Please design the carrier for the wiping pad of a window robot. It floats on the robot's base and is sprung toward the glass. Heights are from the glass, positions from the robot's middle.

The pad is 4 mm thick with a 118 x 149 mm opening, and must lie flat. It hangs on four hook-and-loop tapes, 8 x 150 mm and 1.5 mm thick when mated, centred 96.5 mm out on each side. The base's floor is at 10 mm. A 127 x 180 mm step of it comes down to 7.6, and a 113 x 144 mm block passes right through the carrier.

Four posts at (±84, ±67) stand in round pockets of the floor, 13.6 mm across and with their roof at 22 mm. The posts end at 9.3 mm, 6 mm thick, each with a 9 mm washer. Springs 8.8 mm across surround them and push with up to 5.6 N each. Travel is 1.5 mm both ways. A rubber lip seal lies on top, from 128.4 x 181.4 mm outward by 7 mm. Rollers of 20.6 mm turn at (±97, ±97). We need 50,000 a year.

The plate has to be flat, light and full of local features, which suits an ABS injection moulding. It is 206 mm square and 2.8 mm thick. The corners are cut back on an 11.5 mm radius about the rollers, which leaves 1.2 mm round them.

Travel is limited by the plate itself. A skirt round the edge ends at 8.5 mm, so it meets the floor after 1.5 mm. Four cups slide on the posts through 6.5 mm holes. Their inner faces lie at 10.8 mm, 1.5 mm above the washers, and the springs stand on top.

Under the base's step the plate is thinned to 2 mm, so 0.1 mm is left there with the plate right in. The opening is 114.4 x 145.4 mm and clears the block's sides by 0.7 mm. Its corner radius is 1 mm, which leaves 0.58 mm at the block's square corners. A 2 mm radius would leave only 0.16 mm, and the cups can shift by about 0.2 mm on the posts, so the plate could rub there. A lip round the opening, 1.5 mm high, centres the pad with 0.4 mm of play, or 0.15 mm once the pad's edge is sewn. It is 1.4 mm thick, and about 1 mm at its corners. The tape beds are 1.5 mm deep, as thick as the mated tape, so the pad lies on the plate. Low ribs stiffen both ends outside the seal.

CAD program (FreeCAD, mm):

```python
"""Pad plate."""

import math
import FreeCAD as App
import Part
from FreeCAD import Vector

DRAFT = 1
WALL = 2.8
FLOOR = 2
THIN = 1.8
WEB = 1.6
BOSS = 6
CORNERS = [(1, 1), (-1, 1), (-1, -1), (1, -1)]
CORNER = 97  # corner units from the middle, both ways
FLOOR_Z = 10
DIP_X, DIP_Y = 63.5, 90  # half sizes of the track surround
PAD_OPENING_R = 4
CLOTH_T, PAD_FOAM_T, BACKING_T = 2, 1.5, 0.5  # microfibre, foam, backing
PLATE_Z = CLOTH_T + PAD_FOAM_T + BACKING_T
PLATE_HALF, PLATE_NOTCH_R, PLATE_SHOULDER_R = 103, 11.5, 3
PLATE_OPENING, LIP_T, LIP_Z = (114.4, 145.4), 1.4, 2.5
PLATE_OPENING_R = 1  # small, to clear the square corners of the block that passes through
PLATE_OUT, PLATE_IN = 1.5, 1.5  # travel toward the glass and away from it
PLATE_TOP, SKIRT_T, SKIRT_Z = PLATE_Z + WALL, 1.6, FLOOR_Z - PLATE_IN
TAPE_SIZE, TAPE_R, TAPE_AT, TAPE_T = (8, 150), 2, 96.5, 0.75  # low-profile hook-and-loop tape, each half of the mated 1.5
SEAL_OPENING, SEAL_R, SEAL_W = (2 * DIP_X + 1.4, 2 * DIP_Y + 1.4), 4.7, 7  # lip seal between plate and base
POST_AT = (84, 67)
POST_END = 9.3
CUP_D, CUP_BORE = 12.6, 9.8
CUP_Z = POST_END + PLATE_OUT + THIN


def pull(plan, z0, z1, draft=DRAFT):
    """Pulls a plan from z0 to z1, thinning by the draft as it goes; plan gives the corner points for an inset."""
    inset = abs(z1 - z0) * math.tan(math.radians(draft))
    return Part.makeLoft([outline(plan(0), z0), outline(plan(inset), z1)], True, True)


def rounds(places, d, z0, z1, draft=0):
    """Round bosses that are d across at z0 and, with draft, grow toward z1."""
    r0, r1 = d / 2, d / 2 + abs(z1 - z0) * math.tan(math.radians(draft))
    high, low = abs(z1 - z0), min(z0, z1)
    if z0 > z1:
        r0, r1 = r1, r0
    if draft:
        return [Part.makeCone(r0, r1, high, Vector(x, y, low)) for x, y in places]
    return [Part.makeCylinder(r0, high, Vector(x, y, low)) for x, y in places]


def block(x0, x1, y0, y1, z0, z1, r=0, draft=DRAFT):
    """A rectangle with corners of radius r at z0, pulled to z1."""
    x0, x1 = sorted((x0, x1))
    y0, y1 = sorted((y0, y1))

    def plan(inset):
        radius = r - inset if r else 0
        return [
            (x0 + inset, y0 + inset, radius),
            (x1 - inset, y0 + inset, radius),
            (x1 - inset, y1 - inset, radius),
            (x0 + inset, y1 - inset, radius),
        ]

    return pull(plan, z0, z1, draft)


def outline(points, z):
    """The wire through square corners (x, y, corner radius) at height z."""
    corners = []
    for i, (x, y, radius) in enumerate(points):
        before, after = points[i - 1], points[(i + 1) % len(points)]
        p = Vector(x, y, z)
        u = Vector(before[0] - x, before[1] - y, 0).normalize()
        v = Vector(after[0] - x, after[1] - y, 0).normalize()
        middle = p + (u + v) * (radius * (1 - math.sqrt(0.5)))
        corners.append((p + u * radius, middle, p + v * radius, radius))
    edges = []
    for i, (start, middle, end, radius) in enumerate(corners):
        if radius:
            edges.append(Part.Arc(start, middle, end).toShape())
        edges.append(Part.LineSegment(end, corners[(i + 1) % len(corners)][0]).toShape())
    return Part.Wire(edges)


def four(x, y):
    return [(sx * x, sy * y) for sx, sy in CORNERS]


def notched_square(half, shoulder, notch, shoulder_r, notch_r):
    """Corner points of a square that is cut back round the corner units."""
    quarter = [(half, shoulder, shoulder_r), (notch, notch, notch_r), (shoulder, half, shoulder_r)]
    return [(x * c - y * s, x * s + y * c, r) for c, s in ((1, 0), (0, 1), (-1, 0), (0, -1)) for x, y, r in quarter]


def plate_outline(inset):
    notch = CORNER - PLATE_NOTCH_R - inset
    return notched_square(PLATE_HALF - inset, notch, notch, PLATE_SHOULDER_R - inset, PLATE_NOTCH_R + inset)


def make_pad_plate():
    top, (wide, long) = PLATE_TOP, (PLATE_OPENING[0] / 2, PLATE_OPENING[1] / 2)
    plate = pull(plate_outline, PLATE_Z, SKIRT_Z)
    plate = plate.cut(pull(lambda inset: plate_outline(SKIRT_T + inset), SKIRT_Z, top))  # the skirt is the inward stop

    # Room for the base's track surround
    plate = plate.cut(block(-SEAL_OPENING[0] / 2, SEAL_OPENING[0] / 2, -SEAL_OPENING[1] / 2, SEAL_OPENING[1] / 2, top, PLATE_Z + FLOOR, SEAL_R, 3))

    # Lip that centres the pad, round the opening for tracks and intake
    plate = plate.fuse(block(-wide - LIP_T, wide + LIP_T, -long - LIP_T, long + LIP_T, PLATE_Z, LIP_Z, PAD_OPENING_R - 0.6))
    plate = plate.cut(block(-wide, wide, -long, long, LIP_Z, top, PLATE_OPENING_R, -DRAFT))

    # Ribs across both ends, outside the seal
    inner = SEAL_OPENING[0] / 2 + SEAL_W + 3
    ribs = []
    for s in (-1, 1):
        ribs.append(block(s * inner, s * (inner + WEB), 1 - PLATE_HALF, PLATE_HALF - 1, top, SKIRT_Z - 0.3))
        for y in range(-54, 55, 18):
            ribs.append(block(s * (inner + WEB / 2), s * (PLATE_HALF - 1), y - WEB / 2, y + WEB / 2, top, SKIRT_Z - 0.3))
        ribs.append(block(s * POST_AT[0], s * (POST_AT[0] + WEB), -54, 54, top, SKIRT_Z - 0.3))
    plate = plate.fuse(ribs).removeSplitter()

    # Cups that slide on the base's posts and carry the springs
    plate = plate.fuse(rounds(four(*POST_AT), CUP_D, CUP_Z, top, DRAFT)).removeSplitter()
    plate = plate.cut(rounds(four(*POST_AT), CUP_BORE, CUP_Z - THIN, PLATE_Z, DRAFT))
    plate = plate.cut(rounds(four(*POST_AT), BOSS + 0.5, CUP_Z - THIN, CUP_Z))

    # Beds as deep as the mated tapes, so that the pad lies flat on the plate
    x, y = TAPE_SIZE[0] / 2 + 0.3, TAPE_SIZE[1] / 2 + 0.3
    bed = block(TAPE_AT - x, TAPE_AT + x, -y, y, PLATE_Z, PLATE_Z + 2 * TAPE_T, TAPE_R + 0.3, 3)
    plate = plate.cut([bed.rotated(Vector(0, 0, 0), Vector(0, 0, 1), angle) for angle in (0, 90, 180, 270)])
    return plate.removeSplitter()


result = make_pad_plate()
Part.show(result)
```
